Where a pleated filter web closes into a tube, its two ends must be joined so that no oil bypasses the medium. Radii are from the tube's axis.

- The two end flanks stand outward side by side, clean faces toward each other. The gap between them grows from 0.17 mm at radius 26 to about 0.7 mm at radius 35, where the webs are cut.
- The webs are 0.7 mm thick and porous, with wire cloth outside and glass paper within. Their cut edges must not let oil in.
- Under the joint lies the unperforated strip of a steel core, radius 25. The joint should hold to it.
- Length 470 mm. Both ends enter caps of 36.7 mm inside radius.
- 10.3 bar acts from outside; mineral oil from -10 to +100 °C.
- Work is by hand, with clamps and no mould. 6,000 a year.

Epoxy paste fills a gap of uneven width and soaks into porous webs, so it bonds the cloths and the paper alike. It is run between the flanks and held by a bar clamp while it cures.

The bond covers the flanks' whole depth, about 9 mm from root to cut edge. Any leak would have to travel that far. Oil pressure from outside presses the two flanks together, so in service it closes the joint.

At the bottom the epoxy fills the wedge between the two pleat roots and grips the core's plain strip. At the top a bead 1 mm high and 2.1 mm wide covers both cut edges, across the full thickness of the webs. It ends at radius 36, which leaves 0.7 mm to the caps. The seam runs the full 470 mm, so both its ends are buried with the pleats. Its tightness is to be proved by a bubble test.

The part in build123d (millimetres):

```python
"""Side seam. Epoxy that bonds the end flanks over the pleats' whole depth and soaks into their webs"""

from math import atan2, degrees, pi, sqrt
from build123d import *

PACK_L = 470
CORE_D, CORE_T = 50, 1.2  # bears the collapse rating
CORE_MID_R = (CORE_D - CORE_T) / 2
PLIES = [
    ("304 wire cloth, annealed, plain weave, 80 mesh, wire 0.08, aperture 0.24, 56% open, 250 g/m2", 0.16),
    ("polyester spunbond scrim, 15 g/m2", 0.04),
    ("glass microfibre paper, graded, resin-bound, beta 1000 at 10 micron(c) to ISO 16889, 75 g/m2", 0.3),
    ("polyester spunbond scrim, 15 g/m2", 0.04),
    ("304 wire cloth, annealed, plain weave, 100 mesh, wire 0.08, aperture 0.17, 47% open, 315 g/m2", 0.16),
]
PACK_T = sum(thickness for _, thickness in PLIES)
PACK_D = 73
PLEATS = 72
FOLD_R = PACK_T / 2  # inside each fold
ROOT_R = CORE_D / 2 - 0.05  # wrapped tight: the inner cloth presses on the core
EDGE_R, SEAM_R = 35, 36  # the webs' cut edges and the top of the resin over them
HALF_PITCH = 180 / PLEATS
ROOT_CENTRE = Vector(ROOT_R + PACK_T + FOLD_R, 0).rotate(Axis.Z, -HALF_PITCH)
TIP_CENTRE = Vector(PACK_D / 2 - PACK_T - FOLD_R, 0)
SPAN = TIP_CENTRE - ROOT_CENTRE
LEG = sqrt(SPAN.length**2 - (PACK_T + 2 * FOLD_R) ** 2)
LEG_ANGLE = degrees(atan2(SPAN.Y, SPAN.X) - atan2(PACK_T + 2 * FOLD_R, LEG))
TIP_FOLD = 180 - 2 * LEG_ANGLE
ROOT_FOLD = TIP_FOLD - 2 * HALF_PITCH
FROM_LEFT = (Align.MIN, Align.CENTER)


def leg_start(depth):
    """Where the first leg leaves its root fold, at a depth from the clean face."""
    return ROOT_CENTRE + Vector(0, FOLD_R + PACK_T - depth).rotate(Axis.Z, LEG_ANGLE)


def star(depth):
    """The area inside the pleated surface at a depth from the clean face."""
    with BuildLine() as pleat:
        rise = PolarLine(leg_start(depth), LEG, LEG_ANGLE)
        tip = JernArc(rise @ 1, rise % 1, FOLD_R + depth, TIP_FOLD)
        fall = Line(tip @ 1, tip @ 1 + LEG * (tip % 1))
        JernArc(fall @ 1, fall % 1, FOLD_R + PACK_T - depth, -ROOT_FOLD)
    with BuildSketch() as area:
        make_face([edge.rotate(Axis.Z, 2 * HALF_PITCH * i) for i in range(PLEATS) for edge in pleat.edges()])
    return area.sketch


def pack_section():
    """The pleated webs curled into a tube; along +x their two end flanks lie face to face, edges outward."""
    with BuildSketch() as section:
        add(star(PACK_T))
        add(star(0), mode=Mode.SUBTRACT)
        with Locations((EDGE_R, 0)):
            Rectangle(PACK_D / 2, 2 * pi * EDGE_R / PLEATS, align=FROM_LEFT, mode=Mode.SUBTRACT)
    return section.sketch


def seam_section():
    """The bond line between the end flanks, from the core's plain margin out to the bead over their edges."""
    flank = FOLD_R + PACK_T / 2
    with BuildSketch() as section:
        Polygon((CORE_MID_R, ROOT_CENTRE.Y), (ROOT_CENTRE.X, -flank), (EDGE_R, -flank),
                (EDGE_R, flank), (ROOT_CENTRE.X, flank), (CORE_MID_R, -ROOT_CENTRE.Y), align=None)
        with Locations((EDGE_R, 0)):
            Rectangle(SEAM_R - EDGE_R, 2 * (FOLD_R + PACK_T), align=FROM_LEFT)
        add(pack_section(), mode=Mode.SUBTRACT)
        Circle(CORE_D / 2, mode=Mode.SUBTRACT)
    return section.sketch


with BuildPart() as seam:
    extrude(seam_section(), amount=PACK_L, dir=(0, 0, 1))

result = seam.part
```
